- Shaft of a gumball machine's coin mechanism: carries the hand's torque from the handle to three wheels.
- Datum: the front face of the first wheel; "in" is away from the customer.
- Bearing: 9.0 mm bore, from 0.2 to 8.2 mm out.
- Handle: zinc, cast round the shaft from 8.4 mm out; it covers the shaft if that ends within 24 mm out. It must neither slip nor pull off.
- Wheels, all zinc, pushed on from inside: coin carrier 0 to 9.6 mm in, ratchet 9.6 to 21.3, pinion 21.3 to 27.8. They turn with the shaft, and the first must not slide outward.
- An M4 screw with a washer holds them on. It must be tightened hard without clamping the wheels.
- Torque: 4 N m, at the carrier when a coin is refused, at the pinion when a ball jams.
- Indoors, oiled. 20,000 a year.

Steel C10C, cold-formed and nickel-plated: at this number, forming the flats in the die is cheaper than milling them.

The round part is 8.85 mm, for 0.15 mm of play in the bearing. From the datum inward it has two flats, 7 mm apart. They drive all three wheels, and the shoulder where they begin stops the carrier from sliding out.

The flatted end is 28.2 mm long, 0.4 mm more than the wheels. The washer therefore seats on steel and the zinc wheels stay free.

The M4 hole is 10 mm deep, which leaves the weakest section under ratchet and pinion. Counted as a 7 mm bar with a 4 mm hole, it sees 66 MPa of shear at 4 N m, well within this steel.

The outer end stops 23.4 mm out. Its last 10.5 mm are knurled against slip (drawn plain), and a groove 2 mm wide, 7.8 mm in diameter, keys the zinc against pull.

The model, in FreeCAD:

```python
"""Stem. Z runs inward, away from the customer; the datum, the coin carrier's front face, lies at z = -1.1."""

import FreeCAD as App
import Part
from FreeCAD import Vector

STEM = 8.85
STEM_FLATS = 7
STEM_FOOT = -24.5
GROOVE = 7.8
GROOVE_Z = (-14, -12)
CARRIER_FRONT = -1.1
GEAR_SEAT = 26.7
STEM_END = GEAR_SEAT + 0.4  # the end washer is clamped on the steel, and leaves the zinc wheels free of the screw's pull
PITCH = 0.7
STEM_TAP = 4
TAP_DEPTH = 10

# the knurl is drawn plain
stem = Part.makeCylinder(STEM / 2, STEM_END - STEM_FOOT, Vector(0, 0, STEM_FOOT))

groove_height = GROOVE_Z[1] - GROOVE_Z[0]
groove_base = Vector(0, 0, GROOVE_Z[0])
groove = Part.makeCylinder(STEM, groove_height, groove_base).cut(
    Part.makeCylinder(GROOVE / 2, groove_height, groove_base)
)

flats = [
    Part.makeBox(2 * STEM, STEM, STEM_END - CARRIER_FRONT + 1, Vector(-STEM, y, CARRIER_FRONT))
    for y in (-STEM_FLATS / 2 - STEM, STEM_FLATS / 2)
]

end = Vector(0, 0, STEM_END)
down = Vector(0, 0, -1)
tap = Part.makeCylinder(STEM_TAP / 2, TAP_DEPTH, end, down)
tap_drill = Part.makeCylinder((STEM_TAP - PITCH) / 2, TAP_DEPTH + 1.5 * PITCH, end, down)

result = stem.cut(groove)
for flat in flats:
    result = result.cut(flat)
result = result.cut(tap).cut(tap_drill).removeSplitter()

Part.show(result)
```
